This part closes the greased gear case of a robot vacuum's wheel arm and carries the outer ends of its shafts. Datum: the arm's pivot axis, on the case's rim; x runs along the arm, z outward.

The rim follows a 13 mm radius about the pivot, then widens from 10 mm radius at x = 10.25 to 14 mm at x = 50. Screws of 2.2 mm go in at (32, ±13.3) and (61, ±11.2). Steel pins of 2 mm at x = 10.25, 22 and 35.25 end at z = 1.4, with a 0.2 mm chamfer; the last pushes sideways with up to 30 N. The axle's 3 mm tip, at x = 50, ends at z = 3.7 and runs in a 3×6×4 bush with up to 40 N. The arm swings in an 8.3 mm bore on the pivot axis, in a wall whose face is at z = 5.9.

Gate scars face you on the first and third gears, at 2.2 mm radius, and on the axle gear, at 9.7 mm. The left arm mirrors the right about x. Yearly need: 120,000.

Everything I must meet is symmetrical about the x axis, so one cover fits both arms and needs one mould. It is injection moulded in PC-ABS, as a 1.8 mm plate with the case's outline and four screw ears.

The bush presses into a blind seat, 4 mm deep, so grease stays in. An 8 mm journal on the pivot turns in the 8.3 mm bore; its shoulder at z = 5.6 leaves 0.3 mm to the wall. The journal is cored with a 5 mm hole to keep its walls thin.

Three tight pin holes would bind with moulding scatter. Only the last pin, which carries the most, gets a round 2.04 mm seat. The other two seats are slots with 0.2 mm of freedom each way along x. The scar groove leaves only a 0.4 mm lip round the first 0.5 mm of the round seat, and the pin's last 0.2 mm is chamfer, so I count on 0.7 mm of depth. At 30 N that sees 30 / (2 × 0.7) = 21 MPa, under half of PC-ABS's yield stress of about 50 MPa. A 1 mm pad behind each seat closes it.

Ring grooves 0.5 mm deep let the gate scars run free.

CAD program (CadQuery, mm):

```python
"""Arm cover. Here z = 0 is the case's motor side; the rim, the brief's datum, lies at z = ARM_DEPTH = 10.6."""

import math
import cadquery as cq


def polar(radius, angle, centre=(0, 0)):
    return centre[0] + radius * math.cos(math.radians(angle)), centre[1] + radius * math.sin(math.radians(angle))


DRAFT = 0.7
SMALL_CLEAR = 2.5
SMALL_BOSS = 5.4
MODULE = 0.5
PINION_Z = 13
PIN_TIP_SEAT = 2.04
PINION_GATE_R, AXLE_GATE_R = 2.2, 9.7  # the scar of a gear's gate runs on that radius, in a groove of the cover
PIN_SLOT = 0.2  # each way along the row, where one cover takes several pins
WHEEL_GEARS = (28, 34, 40, 32)
LAST_SPAN = 14.75
GEAR_X = [sum(MODULE * (PINION_Z + z) / 2 for z in WHEEL_GEARS[:n]) for n in (1, 2, 3)]
GEAR_X.append(GEAR_X[-1] + LAST_SPAN)
ARM_X = 120
ARM_L = GEAR_X[-1]
ARM_ROOT_R, ARM_WAIST_R, ARM_HUB_R = 13, 10, 14
CASE_T = 1.8
ARM_DEPTH = 10.6
ARM_SCREWS = [(x, side * y) for x, y in ((32, 13.3), (ARM_L + 11, 11.2)) for side in (1, -1)]
TRUNNION_D = 8
WELL_NOTCH = 136.5


def link(plane, a, ra, b, rb):
    """Two circles and their outer tangents."""
    way = math.degrees(math.atan2(b[1] - a[1], b[0] - a[0]))
    spread = math.degrees(math.acos((ra - rb) / math.dist(a, b)))
    return (
        plane.moveTo(*polar(ra, way + spread, a))
        .threePointArc(polar(-ra, way, a), polar(ra, way - spread, a))
        .lineTo(*polar(rb, way - spread, b))
        .threePointArc(polar(rb, way, b), polar(rb, way + spread, b))
        .close()
    )


def spun(profile, at=(0, 0)):
    """A profile in radius and height, revolved about a point."""
    solid = cq.Workplane("XZ").polyline(profile).close().revolve(360, (0, 0), (0, 1))
    return solid.translate((at[0], at[1], 0))


GEAR_PINS = [(x, 0) for x in GEAR_X[:3]]


def bush_seat(at, d, z0, z1):
    """A bush's press seat from z0 to its shoulder at z1, with a lead-in; it is strained by 1% at most."""
    way, r = math.copysign(1, z1 - z0), d / 2 - min(d / 200, 0.045)
    return spun([(0, z0), (d / 2 + 0.3, z0), (d / 2 + 0.03, z0 + way * 0.3), (r, z1 - way * 2.9), (r, z1), (0, z1)], at)


def scar_groove(at, r, z, way):
    """A ring groove in the face at the height z, in which the scar of a gear's gate runs free."""
    return spun([(r - 0.75, z), (r - 0.55, z + way * 0.5), (r + 0.7, z + way * 0.5), (r + 0.9, z)], at)


face, wall = ARM_DEPTH + CASE_T, WELL_NOTCH - ARM_X
rim_plane = cq.Workplane("XY", origin=(0, 0, ARM_DEPTH))
face_plane = cq.Workplane("XY", origin=(0, 0, face))

# The gear arm's outline, about its pivot, with the axle on +x
cover = (
    rim_plane.circle(ARM_ROOT_R).extrude(CASE_T, taper=1)
    .union(link(rim_plane, (GEAR_X[0], 0), ARM_WAIST_R, (ARM_L, 0), ARM_HUB_R).extrude(CASE_T, taper=1))
    .union(rim_plane.pushPoints(ARM_SCREWS).circle(SMALL_BOSS / 2).extrude(CASE_T, taper=1))
)
cover = cover.union(face_plane.pushPoints([(ARM_L, 0)]).circle(9.2 / 2).extrude(ARM_DEPTH + 5.3 - face, taper=3))
cover = cover.union(spun([
    (0, face), (5.5, face), (5.4, wall - 0.3), (TRUNNION_D / 2, wall - 0.3),
    (TRUNNION_D / 2, wall + 1.6), (TRUNNION_D / 2 - 0.4, wall + 2), (0, wall + 2),
]))
cover = cover.cut(rim_plane.circle(5 / 2).extrude(wall + 0.3 - ARM_DEPTH, taper=DRAFT))
cover = cover.cut(bush_seat((ARM_L, 0), 6, ARM_DEPTH, ARM_DEPTH + 4))
cover = cover.union(face_plane.pushPoints(GEAR_PINS).circle(4.6 / 2).extrude(1, taper=5))
for pin in GEAR_PINS[::2]:
    cover = cover.cut(scar_groove(pin, PINION_GATE_R, ARM_DEPTH, 1))
cover = cover.cut(scar_groove((ARM_L, 0), AXLE_GATE_R, ARM_DEPTH, 1))

# the last pin sets the cover; the slots take up the scatter of the others
cover = (
    cover.cut(rim_plane.pushPoints(GEAR_PINS[:-1]).slot2D(PIN_TIP_SEAT + 2 * PIN_SLOT, PIN_TIP_SEAT).extrude(CASE_T))
    .cut(rim_plane.pushPoints(GEAR_PINS[-1:]).circle(PIN_TIP_SEAT / 2).extrude(CASE_T))
    .cut(rim_plane.pushPoints(ARM_SCREWS).circle(SMALL_CLEAR / 2).extrude(CASE_T))
)

result = cover
```
